- The base of a pouring ladle: it fits a robot's tool flange and carries the ladle's rod holder in its centre.
- Datum: the flange's face and axis.
- Flange, to the ISO 9409-1 hole pattern: four M6 threads 9 deep on a 63 circle, a recess 40 H7 and 6 deep, a 6 H7 pin hole 31.5 mm from the axis, rim 92 across.
- Rod holder: 19 mm round, with an M6 thread in its foot and a 3 mm pin 6.3 mm off the axis, on the same side as the 6 mm pin.
- The bowl has to come out level each time the ladle is put back.
- Load: 10 N at 252 mm from the flange, doubled in quick moves.
- Wiped down daily, splashed with water; 600 a year.

Two round fits on one axis make this a lathe job, and daily wiping asks for stainless, so it is 303.

A spigot 5 mm long enters the 6 mm recess and centres the disc, and a 6 mm pin sets its angle. The plate is 9.5 thick: 3.5 under the screw heads and 6 for the heads, which end flush and leave nothing to catch a cloth. The outside is 98, so it covers the flange's rim.

The holder stands in a recess 1.5 deep. Its screw comes from behind, with the head sunk 7.5 mm into the spigot so that it stays clear of the flange. That leaves 5.5 mm of metal under the holder. A 3 mm pin beside the screw sets the holder's angle, and needs a close recess to do it: in one 19.2 wide the holder could shift 0.1 mm and turn 0.1 / 6.3 = 0.016 rad, or 0.9°, either way about the pin before its screw is tight, and the bowl would tilt with it. So the recess is 19 H7, and the holder's designer is asked to have the holder turned to 19 g6. This fit can be as close as 0.007 mm and doesn't take up an error in the pin holes' distance from the axis, so the same designer is asked to make the hole in the holder's foot a slot, 3 H7 wide and 3.5 long, that points to the axis. The play in the recess is then 0.041 mm at most and the turn 0.2°, and with a pin at each joint the bowl comes back level without adjusting.

Doubled, the load is 20 × 0.252 = 5 Nm, which is small for four M6 screws on a 63 circle.

CAD program (build123d, mm):

```python
"""Tool disc."""

import math
from collections import namedtuple
from build123d import *

MIDDLE = (0, 0)
PITCH = {3: 0.5, 4: 0.7, 5: 0.8, 6: 1.0, 8: 1.25, 12: 1.0}
TAP_DRILL = {3: 2.5, 4: 3.3, 5: 4.2, 6: 5.0, 8: 6.8, 12: 11.0}
CLEAR = {3: 3.4, 4: 4.5, 5: 5.5, 6: 6.6, 12: 13.5}
COUNTERBORE = {3: 6.5, 4: 8, 5: 10, 6: 11}
LEAD_IN = 0.5
SLIP = 0.04
DRILL_POINT = 140
TOOL_PCD, TOOL_PILOT, TOOL_PIN = 63, 40, 6  # holes and recess of ISO 9409-1-63-4-M6
DISC_D = 98
DISC_T = 9.5
HOLDER_D = 19
HOLDER_PIN = 3
HOLDER_PIN_AT = ((0, 6.3),)


def point(side, level, spot=MIDDLE):
    k = "XYZ".index(side[1])
    return Vector(*spot[:k], level, *spot[k:])


def sign(side):
    return 1 if side[0] == "+" else -1


def way(side):
    return point(side, sign(side))


def on(side, level, spot=MIDDLE, turn=0):
    """The place whose z looks toward that side."""
    return Plane(point(side, level, spot), point(side, 0, (1, 0)), way(side)).location * Rot(0, 0, turn)


def polar(radius, angle, at=MIDDLE):
    return at[0] + radius * math.cos(math.radians(angle)), at[1] + radius * math.sin(math.radians(angle))


def ring(pcd, count, at=MIDDLE):
    """A bolt circle. Four or eight holes straddle the axes, six start on one."""
    start = 0 if count == 6 else 180 / count
    return tuple(polar(pcd / 2, start + k * 360 / count, at) for k in range(count))


def slope(degrees):
    return math.tan(math.radians(degrees))


def rod(side, d, start, end, at=MIDDLE, draft=0):
    """A round boss of diameter d at its end, thicker toward its start by the draft."""
    plane, long = Plane(on(("+" if end > start else "-") + side[1], start, at)), abs(end - start)
    return Solid.make_cone(d / 2 + long * slope(draft), d / 2, long, plane) if draft else Solid.make_cylinder(d / 2, long, plane)


def contour(side, level, outline, r=0, grow=0):
    wire = Wire.make_polygon([point(side, level, spot) for spot in outline])
    if grow:
        wire = wire.offset_2d(grow, kind=Kind.INTERSECTION)
    face = Face(wire)
    return face.fillet_2d(r + grow, face.vertices()).outer_wire() if r else wire


def between_arcs(a, b):
    """The outline between two arcs, each through three points."""
    return Wire([Edge.make_three_point_arc(*a), Edge.make_line(a[2], b[2]), Edge.make_three_point_arc(*b[::-1]), Edge.make_line(b[0], a[0])])


def prism(side, outline, start, end, r=0):
    return Solid.extrude(Face(contour(side, start, outline, r)), point(side, end - start))


def broken(profile):
    """A lathe profile of (radius, z) with each third value, a chamfer, worked in."""
    out = []
    for before, here, after in zip(profile[-1:] + profile[:-1], profile, profile[1:] + profile[:1]):
        for other in (before, after) if len(here) > 2 else (None,):
            part = here[2] / math.dist(here[:2], other[:2]) if other else 0
            out.append(tuple(a + (b - a) * part for a, b in zip(here[:2], other or here)))
    return out


def half_section(profile):
    return Face(Wire.make_polygon([(r, 0, z) for r, z in broken(profile)]))


def spun(profile):
    return Solid.revolve(half_section(profile), 360, Axis.Z)


Bore = namedtuple("Bore", "side d top floor at core mouth keep", defaults=(MIDDLE, 0, None, 0))
BackFace = namedtuple("BackFace", "side d face to at through")
Holes = namedtuple("Holes", "side kind d top deep spots pitch", defaults=(0,))  # kind: drill, tap, ream, flat or sink; a pitch only where it isn't the usual one
Keyway = namedtuple("Keyway", "side wide ends top floor")
Band = namedtuple("Band", "side at radii angles top floor")  # a sector of a ring, with both ends in free air
Track = namedtuple("Track", "side at radius wide angles top floor")  # a curved slot; the angles are those of its round ends' centres


def hole_profile(f):
    kind, d, deep, tip = f.kind, f.d, f.deep, 1 / slope(DRILL_POINT / 2)
    if kind == "flat":
        return [(0, 0), (d / 2, 0), (d / 2, -deep), (0, -deep)]
    if kind == "sink":
        return [(0, 0), (d / 2, 0), (0, -d / 2)]
    if kind == "drill":
        return [(0, 0), (d / 2, 0), (d / 2, -deep), (0, -deep - tip * d / 2)]
    core, drilled = pilot_hole(f)
    return [(0, 0), (d / 2, 0), (d / 2, -deep), (core / 2, -deep), (core / 2, -drilled), (0, -drilled - tip * core / 2)]


def pitch_of(f):
    return f.pitch or PITCH[f.d]


def pilot_hole(f):
    """The drill that goes before a tap or reamer, and its depth."""
    if f.kind != "tap":
        return f.d - 0.2, f.deep + 1
    return round(f.d - f.pitch, 1) if f.pitch else TAP_DRILL[f.d], f.deep + 2 * pitch_of(f)


def track_outline(f):
    plane = Plane(on(f.side, f.top))
    middle = [plane.to_local_coords(point(f.side, f.top, polar(f.radius, angle, f.at))) for angle in (f.angles[0], sum(f.angles) / 2, f.angles[1])]
    with BuildSketch(plane) as outline:
        SlotArc(Edge.make_three_point_arc(*middle), f.wide)
    return outline.sketch.face()


def removed_by(f):
    if isinstance(f, Holes):
        tool = spun(hole_profile(f))
        return [tool.moved(on(f.side, f.top, spot)) for spot in f.spots]
    if isinstance(f, BackFace):
        return [rod(f.side, f.d, f.face, f.to, f.at)]
    if isinstance(f, Keyway):
        start, end = (point(f.side, f.top, spot) for spot in f.ends)
        slot = Wire([Edge.make_line((0, 0), ((end - start).length, 0))]).offset_2d(f.wide / 2)
        return [Solid.extrude(Plane(start, end - start, way(f.side)) * Face(slot), point(f.side, f.floor - f.top))]
    if isinstance(f, Band):
        arcs = [[point(f.side, f.top, polar(r, angle, f.at)) for angle in (f.angles[0], sum(f.angles) / 2, f.angles[1])] for r in f.radii]
        return [Solid.extrude(Face(between_arcs(*arcs)), point(f.side, f.floor - f.top))]
    if isinstance(f, Track):
        return [Solid.extrude(track_outline(f), point(f.side, f.floor - f.top))]
    r, high = f.d / 2, abs(f.top - f.floor)
    wall = [(r, high)]
    if f.mouth is not None:
        mouth = abs(f.mouth - f.floor)
        wall = [(r, mouth - LEAD_IN), (r + LEAD_IN, mouth)] + [(r + LEAD_IN, high)] * (high > mouth)
    return [spun([(f.keep / 2, 0), (r, 0), *wall, (f.keep / 2, high)]).moved(on(f.side, f.floor, f.at))]


def machine(features):
    """Cuts the features out of the part that is being built, one side at a time."""
    for side in dict.fromkeys(f.side for f in features):
        add([solid for f in features if f.side == side for solid in removed_by(f)], mode=Mode.SUBTRACT)


def counterbored(side, thread, top, seat, under, spots):
    return [Holes(side, "flat", COUNTERBORE[thread], top, abs(top - seat), spots), Holes(side, "drill", CLEAR[thread], seat, abs(seat - under) + 0.5, spots)]


TOOL_PIN_AT = (polar(TOOL_PCD / 2, 90),)
DISC_SPIGOT, DISC_HEADS, HOLDER_SEAT, HOLDER_HEAD = 5, 3.5, DISC_T - 1.5, 2.5
DISC = [(0, -DISC_SPIGOT), ((TOOL_PILOT - SLIP) / 2, -DISC_SPIGOT, LEAD_IN), ((TOOL_PILOT - SLIP) / 2, 0), (DISC_D / 2, 0, LEAD_IN), (DISC_D / 2, DISC_T, LEAD_IN), (0, DISC_T)]
DISC_CUTS = [
    *counterbored("+Z", 6, DISC_T, DISC_HEADS, 0, ring(TOOL_PCD, 4)),
    Bore("+Z", HOLDER_D, DISC_T, HOLDER_SEAT),  # H7, for a holder turned to g6: its play lets the bowl tilt
    *counterbored("-Z", 6, -DISC_SPIGOT, HOLDER_HEAD, HOLDER_SEAT, (MIDDLE,)),
    Holes("+Z", "ream", HOLDER_PIN, HOLDER_SEAT, 3, HOLDER_PIN_AT),
    Holes("-Z", "ream", TOOL_PIN, 0, 5, TOOL_PIN_AT),
]
profile = DISC
cuts = DISC_CUTS

with BuildPart() as piece:
    revolve(half_section(profile), Axis.Z)
    machine(cuts)

result = piece.part
```
